Three of these clamp the two aluminium halves of a small air actuator together. Distances are from the face under the head.
- Head seat: the floor of a cast pocket, 4.5 deep, whose flat part is 6.9 wide. The head must stay below the pocket's rim, and a key must reach it from above.
- Clearance hole: 4.2, through the first 10.
- Thread beyond it: M4 in aluminium, 14.5 long. At least 7 must be engaged.
- Clamping force: 1,250 N each, from 1 N m.
- The aluminium under the head should see no more than 150 MPa.
- Indoor use, visible from behind.
- 15,000 a year.

A standard M4 socket head is 7 mm across and would ride on the pocket's root radius. So this is a special screw with a 5.5 mm head, the size of an M3's. On the 4.2 mm hole that leaves 9.9 mm² of bearing face, and 1,250 N presses it with 126 MPa.

15,000 a year suits cold heading in two blows, with the thread rolled after. The 42CrMo4 is hardened and nickel plated. The load itself is light, about 140 MPa in the thread.

The head is 4 mm high and ends 0.5 mm below the rim. It takes a 3 mm hexagon key, 2.2 mm deep. At 18 mm the shank puts 8 mm of thread into the aluminium, twice its diameter. A short plain neck of 3.55 mm, the rolling diameter, runs into the head with a 0.2 mm radius.

The part in build123d (millimetres):

```python
"""Body screw."""

from collections import namedtuple
from build123d import *

Thread = namedtuple("Thread", "d pitch")
M4 = Thread(4, 0.7)
SEAM_CHAMFER = 0.2
HEAD_D = 5.5
CAP_H, CAP_EDGE_R, CAP_SOCKET = 4, 0.5, 3
CAP_SOCKET_DEPTH, BODY_SCREW_L, BODY_SCREW_NECK = 2.2, 18, 0.8
BODY_SCREW_BLANK_D = 3.55  # the thread is rolled on this
UP = (Align.CENTER, Align.CENTER, Align.MIN)
DOWN = (Align.CENTER, Align.CENTER, Align.MAX)


def half_section(*points):
    """The (r, z) outline of a round piece."""
    with BuildSketch(Plane.XZ) as outline:
        Polygon(*points, align=None)
    return outline.sketch


def stud(thread, length):
    """A male thread down from z = 0 with a chamfered tip."""
    r, tip = thread.d / 2, 0.6 * thread.pitch
    with BuildPart() as shank:
        revolve(half_section((0, 0), (r, 0), (r, tip - length), (r - tip, -length), (0, -length)), Axis.Z)
    return shank.part


with BuildPart() as screw:
    Cylinder(HEAD_D / 2, CAP_H, align=UP)
    fillet(screw.faces().sort_by(Axis.Z)[-1].edges(), CAP_EDGE_R)
    Cylinder(BODY_SCREW_BLANK_D / 2, BODY_SCREW_NECK, align=DOWN)
    fillet([e for e in screw.edges().filter_by(GeomType.CIRCLE).filter_by_position(Axis.Z, 0, 0) if e.radius < M4.d / 2], SEAM_CHAMFER)
    with Locations((0, 0, -BODY_SCREW_NECK)):
        add(stud(M4, BODY_SCREW_L - BODY_SCREW_NECK))
    with BuildSketch(Plane.XY.offset(CAP_H)):
        RegularPolygon(CAP_SOCKET / 2, 6, major_radius=False)
    extrude(amount=-CAP_SOCKET_DEPTH, mode=Mode.SUBTRACT)

result = screw.part
```
